Wearers set the strength of an arm support by turning a cam with a 6 mm hexagon key. The shaft carries that cam and shows the setting. All distances are along the shaft from the cam's middle.

- The cam is 6 mm wide, with a 10 mm bore and a key 3 mm wide and 6 mm long, which needs 1.8 mm of depth in the shaft.
- Two fixed cheeks carry the shaft in 10 mm holes, from 30.5 to 36.5 mm on either side.
- On the key's side, the housing has a 14.4 mm round opening, in a wall that begins at about 43 mm. The shaft's end should lie just behind it, at 41.5 mm, and show through it. Seven ticks surround it, 45° apart; the middle one lies opposite the cam's keyway at the fourth setting.
- On the far side there is room up to 42 mm.
- Springs press on the cam with up to 770 N. Turning takes about 5 N m.
- It goes in from the key's side, and must stay put both ways. 2,000 a year.

With 770 N in the middle of 67 mm between the cheeks' centres, the shaft bends with 12.9 N m, just where the keyway weakens it. Counted as a round of only 8.2 mm, that section sees about 240 MPa. 7075-T6 yields at roughly twice that and weighs a third of steel.

It is turned to 9.96 mm, to turn freely in the cheeks. One end grows into a 14 mm dial that shows through the housing's opening and stops on the cheek. At the other end a groove for a standard clip holds it the opposite way. Each has 0.1 mm of play.

The dial has a broached 6 mm hexagon, 7 mm deep, over a drilled core that gives the broach's chips room. A dot, 1.5 mm across and opposite the keyway, points at the ticks. Black anodising protects the dial from wear and sweat.

The part in CadQuery (millimetres):

```python
"""Cam shaft."""

import math
import cadquery as cq

DIAL_D = 14
DIAL_FACE = 73.5
MODULE = 1.25
SUN_TEETH = 29
PLANET_TEETH = 41
CENTRES = MODULE * (SUN_TEETH + PLANET_TEETH) / 2
PLANET_WAY = 47
PLANET = (CENTRES * math.cos(math.radians(PLANET_WAY)), CENTRES * math.sin(math.radians(PLANET_WAY)))
LINE = PLANET[1]
KEY3 = (3, 6, 1.8, 1.4)
CAM_SHAFT_D = 10
KEY_SOCKET = (6, 7)
LEVELS = 7
LEVEL_TURN = 45
CAM_KEY = 3
CHEEK_GAP = 30.5
CHEEK_T = 6


def sin(angle):
    return math.sin(math.radians(angle))


def cos(angle):
    return math.cos(math.radians(angle))


def polar(radius, angle):
    return radius * cos(angle), radius * sin(angle)


def turned(profile):
    """A round piece from the (radius, z) points of its half section, revolved about Z."""
    return cq.Workplane("XZ").polyline(profile).close().revolve(360, (0, 0), (0, 1))


def keyway(key, radius, z):
    """The pocket for a key in a shaft, on its +x side."""
    plane = cq.Plane(origin=(radius - key[2], 0, z), xDir=(0, 0, 1), normal=(1, 0, 0))
    return cq.Workplane(plane).slot2D(key[1], key[0]).extrude(key[0])


CHEEK_OUT, DIAL_Z = CHEEK_GAP + CHEEK_T, DIAL_FACE - LINE


def cam_shaft_profile():
    """The dial is its head; the groove takes a DIN 6799 clip 8."""
    r, dial, groove = CAM_SHAFT_D / 2 - 0.02, DIAL_D / 2, -CHEEK_OUT - 0.1
    return [(0, groove - 3), (r - 0.5, groove - 3), (r, groove - 2.5), (r, groove - 1.05), (4, groove - 1.05), (4, groove), (r, groove), (r, CHEEK_OUT + 0.1), (dial, CHEEK_OUT + 0.1), (dial, DIAL_Z - 0.5), (dial - 0.5, DIAL_Z), (0, DIAL_Z)]


POINTER = (180 - LEVEL_TURN * (CAM_KEY - LEVELS // 2), 5.2, 1.5, 0.6)  # a dot that points at the ticks: angle, radius, size, depth

socket = (
    cq.Workplane("XY", origin=(0, 0, DIAL_Z))
    .polyline([polar(KEY_SOCKET[0] / 2 / cos(30), 60 * i) for i in range(6)])
    .close()
    .extrude(-KEY_SOCKET[1])
)

result = (
    turned(cam_shaft_profile())
    .cut(keyway(KEY3, CAM_SHAFT_D / 2, 0))
    .cut(socket)
    .faces(">Z").workplane(origin=(0, 0, DIAL_Z))
    .hole(KEY_SOCKET[0] - 0.1, KEY_SOCKET[1] + 2)
    .faces(">Z").workplane(origin=(0, 0, DIAL_Z))
    .pushPoints([polar(POINTER[1], POINTER[0])])
    .hole(POINTER[2], POINTER[3])
)
```
